A tilting underwater camera head of 1.2 kg is driven from one side by a servo of 2.9 N m stall torque; this piece carries the other side and ends the travel at 47° up and down. From the tilt axis, the deck's top is 39 mm below, with 4.5 mm holes 32 mm aft and 12 mm ahead, 7.8 mm outboard of the head's side face. That face carries an 8 mm shoulder screw, 16 mm long under its head, on the axis and a 4 mm pin, 5 mm proud, 18 mm below it. A float leaves 15 mm above the axis, 23 mm ahead, 63 mm aft and 50 mm outboard; the water is salt, and 30 are needed a year.

One piece can be bracket, bearing and end stop if its material slides on steel when wet. Acetal does, so I rout it from 15 mm sheet.

It stands on the deck on two M4 threads in its lower edge, 11 mm deep. The sheet's middle lies over the deck's holes, which leaves 0.3 mm to the head. The shoulder screw turns in a reamed 8 mm hole through the full 15 mm. With half the head's weight on it, the pressure is only 0.05 MPa, and the screw's shoulder leaves 0.7 mm free under its head.

The stop is a curved slot 5 mm wide on an 18 mm radius, cut so that the 4 mm pin meets its ends at 47°. At stall the servo pushes the pin with 2.9 / 0.018 = 161 N. Over 4.7 mm of pin that is 9 MPa, which acetal takes. The top ends 14 mm above the axis, 1 mm under the float.

CAD program (build123d, mm):

```python
"""Pivot cheek. The origin lies on the tilt axis, in the face next to the head; x points ahead, y up and z outboard."""

from math import degrees
from build123d import *

PLATE_T = 12
DECK_Z = 242
DECK_TOP = DECK_Z + PLATE_T
PITCH = {2: 0.4, 2.5: 0.45, 3: 0.5, 4: 0.7, 5: 0.8, 6: 1, 10: 1.5, 14: 1.5, 25: 1.5}
TAP_DRILL = {2: 1.6, 2.5: 2.05, 3: 2.5, 4: 3.3, 5: 4.2, 6: 5, 10: 8.5, 14: 12.5, 25: 23.5}
PIN = (4, 10)
CAMERA_Z = 293
TILT_RANGE = 47
STOP_R = 18
CHEEK_T = 15
CHEEK_X0 = -42
CHEEK_X1 = 22
CHEEK_TOP = 14
CHEEK_SCREWS = (-32, 12)
STOP_SLOT = 5
PIVOT_D = 8
DOWN = (Align.CENTER, Align.CENTER, Align.MAX)


def facing(at, way, x=None):
    """A place at a point, with its z along way."""
    return Location(Plane(origin=at, z_dir=way, x_dir=x))


def holes(places, d, depth):
    with Locations(*places):
        Cylinder(d / 2, depth, align=DOWN, mode=Mode.SUBTRACT)


def drill_depth(m, depth):
    return depth + 3 * PITCH[m]


def tapped(places, m, depth):
    """Blind threads, drilled three pitches deeper."""
    holes(places, m, depth)
    holes(places, TAP_DRILL[m], drill_depth(m, depth))


def rounded(points):
    """An outline through corners (x, y, radius)."""
    with BuildSketch() as shape:
        Polygon(*[p[:2] for p in points], align=None)
        for x, y, r in points:
            if r:
                fillet(shape.vertices().sort_by_distance((x, y, 0))[0], r)
    face = shape.sketch.faces()[0]
    return face if face.normal_at().Z > 0 else -face


CHEEK_TAP = 11
CHEEK_LOW = DECK_TOP - CAMERA_Z
CHEEK_EDGE_HOLES = [facing((x, CHEEK_LOW, CHEEK_T / 2), (0, -1, 0)) for x in CHEEK_SCREWS]
STOP_SWEEP = TILT_RANGE - degrees((STOP_SLOT - PIN[0]) / 2 / STOP_R)  # to the centres of the slot's round ends


def cheek():
    with BuildPart() as plate:
        extrude(rounded([(CHEEK_X0, CHEEK_LOW, 1), (CHEEK_X1, CHEEK_LOW, 1), (CHEEK_X1, CHEEK_TOP, 4), (CHEEK_X0, CHEEK_TOP, 4)]), amount=CHEEK_T)
        tapped(CHEEK_EDGE_HOLES, 4, CHEEK_TAP)
    return plate.part


with BuildPart() as plate:
    add(cheek())
    holes([Pos(0, 0, CHEEK_T)], PIVOT_D, CHEEK_T)
    with BuildSketch():  # the head's 4 mm pin runs in it
        with BuildLine() as way:
            CenterArc((0, 0), STOP_R, 270 - STOP_SWEEP, 2 * STOP_SWEEP)
        SlotArc(way.edge(), STOP_SLOT)
    extrude(amount=CHEEK_T, mode=Mode.SUBTRACT)

result = plate.part
```
